Inside the torso of a greeting robot, this upright carries the shoulders and head: it stands on a 4 mm steel foot plate and ends 247 mm higher, under a crossbar of 30 mm square steel tube. When a guest tugs at the hands, 61 N m bends it at its top, and a knock on the head bends it backward with 52 N m at its foot. A junction box hangs on its rear face by two screws 72 mm apart, centred 90 mm above the foot plate, a 76 mm wide steel bracket for the back of the torso seats on the same face from 154 to 181 mm up, and 150 uprights are needed a year.

Bending decides the section, and the crossbar above decides its width. I take 30 x 30 x 1.5 mm square tube in mild steel, so that the front and rear walls of post and crossbar line up and the bending passes straight from one to the other. On the left and right the weld runs along the crossbar's flat underside. At the front and rear it must fill the groove under the crossbar's 3 mm rounded corners, which opens from 0.4 mm at the inside of the post's wall to 3 mm at its outside. Its section modulus is about 1,465 mm³, so 61 N m gives 42 MPa at the top, far below the steel's yield of 235 MPa. That leaves room for the weaker zone beside the welds.

The post is a plain length sawn square at 247 mm and welded at both ends. It needs no bends or machined seats, which suits a run of 150.

Two 3.4 mm holes in the rear wall, 54 and 126 mm above the foot, take 4.2 mm tapping screws for the junction box. They go through one wall only and sit away from both ends, where the bending is highest. The flat face also gives the box and the bracket a steady seat, which a round tube would not.

The model, in build123d:

```python
"""Yoke post."""

from build123d import *

PILOT = {2.9: 2.3, 4.2: 3.4}  # for tapping screws
THICK = 4
TUBE = 30
TUBE_WALL = 1.5
TUBE_CORNER = 3
MAST_TOP = 900
MAST_FLANGE_T = 6
WAIST_Z = MAST_TOP + MAST_FLANGE_T
CROSSBAR_Z = 1172
SMALL_BOX_HOLES = [(-36, 0), (36, 0)]
WAIST_BOX_Z = 1000


def peg(plane, d, z0, z1):
    """A cylinder on a plane's normal, from z0 to z1."""
    return Solid.make_cylinder(d / 2, z1 - z0, plane.offset(z0))


def square_tube(side, length):
    with BuildPart() as tube:
        with BuildSketch():
            RectangleRounded(side, side, TUBE_CORNER)
            RectangleRounded(side - 2 * TUBE_WALL, side - 2 * TUBE_WALL, TUBE_CORNER - TUBE_WALL, mode=Mode.SUBTRACT)
        extrude(amount=length)
    return tube.part


def wall_holes(holes):
    """Cylinders for a list of (plane on the outer face, diameter, depth)."""
    return [peg(plane, d, -depth, 1) for plane, d, depth in holes]


ONE_WALL = TUBE_WALL + 1
YOKE_Z = WAIST_Z + THICK
YOKE_POST_HOLES = [(Plane((0, TUBE / 2, WAIST_BOX_Z + z - YOKE_Z), z_dir=(0, 1, 0)), PILOT[4.2], ONE_WALL) for z, _ in SMALL_BOX_HOLES]

with BuildPart() as tube:
    add(square_tube(TUBE, CROSSBAR_Z - TUBE / 2 - YOKE_Z))
    add(wall_holes(YOKE_POST_HOLES), mode=Mode.SUBTRACT)

result = tube.part
```
